If a truck's forks come down on a rack beam while the mast goes on sinking, the fork carriage's rollers would run out of the top of the mast's inner uprights. Close that way. Two per truck, 240 a year.

The upright is a steel channel, 150 mm deep and 50 wide with 16 mm walls, sawn square at the top. Its open side faces inward. A 117 mm roller runs in it and in normal work stops 12 mm below the top. The carriage has to go in from above when the mast is built, and out again for repair.

The upright passes through a window in the next stage's head, with only 4 mm of gap behind and beside its rear flange. Above there is free room. When caught, the inner stage hangs on the two rollers; count 5 kN for each, shock included.

The carriage must come out again, so the stop is a screwed lid on the channel's end. It has exactly the channel's outline, 50 × 150 mm, because the window leaves only 4 mm beside it. That is a stock flat bar of S355, 15 mm thick, sawn to length and drilled.

Three M8 screws go down into the channel's own walls, where there is 16 mm of steel to tap: one in the middle of the web, 8 mm from the back, and one in each flange, 67 mm either side of it. The holes are 9 mm.

The roller would push up at the middle. Taking only the flange screws as supports, 134 mm apart, 5 kN bends the bar, less its middle hole, to 5,000 × 134 / 4 / 1,537 mm³ = 109 MPa. The roller's ring pushes about 34 mm from the back, 9 mm beyond the line of the flange screws, so the lid levers on its back edge. Without any help from the web screw, those two carry 5,000 × 34 / 25 = 6,800 N, which is 3,400 N or 93 MPa each, little for a class 8.8 screw. The underside is flush with the channel's top, so normal travel keeps its 12 mm.

The model, in CadQuery:

```python
"""Carriage stop. Shuts the top of an inner upright 12 mm above the upper roller at full free lift, so that a carriage that lands on a beam stays in the mast"""

import cadquery as cq

BOTH = (1, -1)  # of every pair, the right one comes first
CLEAR = {3: 3.4, 4: 4.5, 5: 5.5, 6: 6.6, 8: 9, 10: 11, 12: 13.5, 16: 17.5, 20: 22}
CHANNEL_W = 150
CHANNEL_H = 50
CHANNEL_T = 16
STOP_T, STOP_SCREWS = 15, [(-CHANNEL_T / 2, 0), *((-CHANNEL_H / 2, s * (CHANNEL_W - CHANNEL_T) / 2) for s in BOTH)]

result = (
    cq.Workplane("XY")
    .center(-CHANNEL_H / 2, 0)
    .rect(CHANNEL_H, CHANNEL_W)
    .extrude(STOP_T)
    .cut(cq.Workplane("XY").pushPoints(STOP_SCREWS).circle(CLEAR[8] / 2).extrude(STOP_T))
)
```
